- Closes the battery bay under a small quadcopter. A user opens it by thumb, without tools, and the cell's weight must never open it.
- Datum: centre of the aircraft, floor z 0, nose −y, mm.
- Bay rim at z 3.7: outside 22.7 x 31.2 with 0.9 corners, inside 20.8 x 29.2. The front rim bows down 0.25 over the middle 12.
- Each side wall has two ways, open below from y −9.2 to −5.2 and from 6.8 to 10.8. Each reaches z 6.5 and runs 1.4 further toward the nose above a ledge at z 5.15.
- Cell: 20 wide with its long edges rounded 1.8, from y −14.2 to 12.8, 6.8 g, underside z 4.1, on a soft pad 16 x 16, centred at y −2.2 and 1.5 thick before squeezing.
- Ground clearance: stay above z 1.5.
- Needed: 200,000 a year.

A door that only snaps upward has the cell pushing on its snaps. I let this one hang on four hooks and slide toward the tail to come off, so the cell's weight acts across the sliding direction.

The hooks are 2.4 mm wide and reach 1.3 mm over the ledges, and 1.5 mm of travel frees them. They lie in the side walls, clear of the cell.

One sprung tab stops the slide. It is 4.4 mm wide, cut free by two slits, with a 0.5 mm barb behind the tail wall. Bent 0.5 mm over 8.2 mm at 1 mm thickness, it strains 1.5 × 1 × 0.5 / 8.2² = 1.1 %, which ABS bears.

The door is injection moulded. Notches under the hooks let steel from below form them, so the mould needs no slides. The floor's inner face at z 3.1 squeezes the pad to 1 mm. Three shallow grooves give the thumb a hold.

CAD program (FreeCAD, mm):

```python
"""Battery door."""

import math
import FreeCAD as App
import Part
from FreeCAD import Vector

DRAFT = 0.6
SLOPE = math.tan(math.radians(DRAFT))
WALL = 1
PLAY = 0.1  # on each side of a moulded fit
BODY_L = 31.3
BELLY_W, BELLY_CORNER = 22.8, 0.9
DOOR_Z, BELLY_Z, LOBE_Z, FLOOR_Z, SEAM_Z = 2.1, 3.7, 10, 11.1, 16.5
DIP_W, DIP_H = 12, 0.25  # the door's seam dips in the middle of the front
BAY_W = 20.8
HOOK_Y = 8
HOOK_W = 2.4
HOOK_REACH = 1.3
HOOK_Z = 5.2
HOOK_TOP = 6.4
LATCH_W, LATCH_ROOT, LATCH_SLIT, LATCH_BARB, LATCH_RAMP = 4.4, 6, 0.9, 0.5, 50  # a tab of the door keeps it from sliding
LIP_X, LIP_W, LIP_L, LIP_Z = BAY_W / 2 - PLAY, 1, 6.4, 4.3  # lips centre the door between the side walls
THUMB_W, THUMB_Y, THUMB_PITCH = 10, -9, 1.8  # grooves for the thumb
MARK_H = 0.15
DOOR_W, DOOR_L = BELLY_W - 2 * SLOPE * (LOBE_Z - BELLY_Z), BODY_L - 2 * SLOPE * (LOBE_Z - BELLY_Z)
SEAM_L = BODY_L - 2 * SLOPE * (SEAM_Z - FLOOR_Z)
HOOKS = (-HOOK_Y - HOOK_W / 2, HOOK_Y - HOOK_W / 2)  # their front faces
BAY_L = SEAM_L - 2 * WALL - 2 * SLOPE * (SEAM_Z - FLOOR_Z)


def prism(points, direction):
    """A polygon extruded along a vector."""
    return Part.Face(Part.makePolygon(points + points[:1])).extrude(direction)


def slot(length, width, height):
    """A round-ended bar along x, centred on the origin, standing on z = 0."""
    r = width / 2
    x = length / 2 - r
    wire = Part.Wire([
        Part.makeLine(Vector(-x, -r, 0), Vector(x, -r, 0)),
        Part.Arc(Vector(x, -r, 0), Vector(x + r, 0, 0), Vector(x, r, 0)).toShape(),
        Part.makeLine(Vector(x, r, 0), Vector(-x, r, 0)),
        Part.Arc(Vector(-x, r, 0), Vector(-x - r, 0, 0), Vector(-x, -r, 0)).toShape(),
    ])
    return Part.Face(wire).extrude(Vector(0, 0, height))


def seam_dip(grow=0):
    """The shallow bow of the front wall's lower edge."""
    y = -DOOR_L / 2 - grow
    start = Vector(-DIP_W / 2 - 5 * grow, y, BELLY_Z)
    end = Vector(DIP_W / 2 + 5 * grow, y, BELLY_Z)
    bow = Part.Arc(start, Vector(0, y, BELLY_Z - DIP_H - grow), end).toShape()
    face = Part.Face(Part.Wire([bow, Part.makeLine(end, start)]))
    return face.extrude(Vector(0, 0.95 * WALL + 4 * grow, 0))


def door_hooks():
    """The two hooks of the +x side, which lie flush in the body's wall, each with a lip inside it."""
    solids = []
    for y in HOOKS:
        outline = [(y, DOOR_Z + WALL), (y + HOOK_W, DOOR_Z + WALL), (y + HOOK_W, BELLY_Z), (y + HOOK_W - 0.05, HOOK_TOP - 0.3), (y + HOOK_W - 0.35, HOOK_TOP), (y - HOOK_REACH + 0.2, HOOK_TOP),
                   (y - HOOK_REACH, HOOK_TOP - 0.2), (y - HOOK_REACH, HOOK_Z + 0.25), (y - HOOK_REACH + 0.35, HOOK_Z), (y, HOOK_Z)]
        solids.append(prism([Vector(LIP_X, v, z) for v, z in outline], Vector(DOOR_W / 2 - LIP_X, 0, 0)))
        outline = [(LIP_X - LIP_W, DOOR_Z + WALL), (LIP_X, DOOR_Z + WALL), (LIP_X, LIP_Z), (LIP_X - LIP_W + 0.4, LIP_Z), (LIP_X - LIP_W, LIP_Z - 0.4)]
        solids.append(prism([Vector(x, y - HOOK_REACH - WALL - PLAY, z) for x, z in outline], Vector(0, LIP_L, 0)))
    return solids[0].multiFuse(solids[1:]).removeSplitter()


def make_battery_door():
    hooks, dip, edge = door_hooks(), seam_dip(PLAY), BAY_L / 2 + SLOPE * (FLOOR_Z - BELLY_Z)
    height = BELLY_Z - DOOR_Z

    door = Part.makeBox(DOOR_W, DOOR_L, height, Vector(-DOOR_W / 2, -DOOR_L / 2, DOOR_Z))
    door = door.makeFillet(BELLY_CORNER, [e for e in door.Edges if abs(e.CenterOfMass.z - (DOOR_Z + BELLY_Z) / 2) < 1e-4])
    door = door.makeFillet(0.6, [e for e in door.Edges if abs(e.CenterOfMass.z - DOOR_Z) < 1e-4])
    door = door.makeChamfer(0.15, [e for e in door.Edges if abs(e.CenterOfMass.z - BELLY_Z) < 1e-4])

    inner_w, inner_l = DOOR_W - 2 * WALL - 2 * PLAY, DOOR_L - 2 * WALL - 2 * PLAY
    door = door.cut(Part.makeBox(inner_w, inner_l, 1, Vector(-inner_w / 2, -inner_l / 2, DOOR_Z + WALL)))
    door = door.cut(dip)

    # notches under the hooks, and the tab's two slits
    for side in (-1, 1):
        for y in HOOKS:
            corner = Vector(side * (LIP_X + 1) - 1, y - HOOK_REACH - PLAY, DOOR_Z)
            door = door.cut(Part.makeBox(2, HOOK_REACH + PLAY, height, corner))
        slit = slot(DOOR_L, LATCH_SLIT, height)
        slit.Placement = App.Placement(
            Vector(side * (LATCH_W + LATCH_SLIT) / 2, LATCH_ROOT + DOOR_L / 2, DOOR_Z),
            App.Rotation(Vector(0, 0, 1), 90))
        door = door.cut(slit)

    door = door.fuse(hooks)
    door = door.fuse(hooks.mirror(Vector(0, 0, 0), Vector(1, 0, 0))).removeSplitter()

    # the tab's barb lies against the inside of the tail
    crest = edge - LATCH_BARB / math.tan(math.radians(LATCH_RAMP))
    outline = [(crest - 0.9, DOOR_Z + WALL), (edge, DOOR_Z + WALL), (edge, BELLY_Z), (crest, BELLY_Z + LATCH_BARB), (crest - 0.6, BELLY_Z + LATCH_BARB)]
    barb = prism([Vector(-LATCH_W / 2, y, z) for y, z in outline], Vector(LATCH_W, 0, 0))
    door = door.fuse(barb).removeSplitter()

    for i in (-1, 0, 1):
        groove = slot(THUMB_W, THUMB_PITCH / 2, MARK_H)
        door = door.cut(groove.translated(Vector(0, THUMB_Y + i * THUMB_PITCH, DOOR_Z)))
    return door.removeSplitter()


result = make_battery_door()
Part.show(result)
```
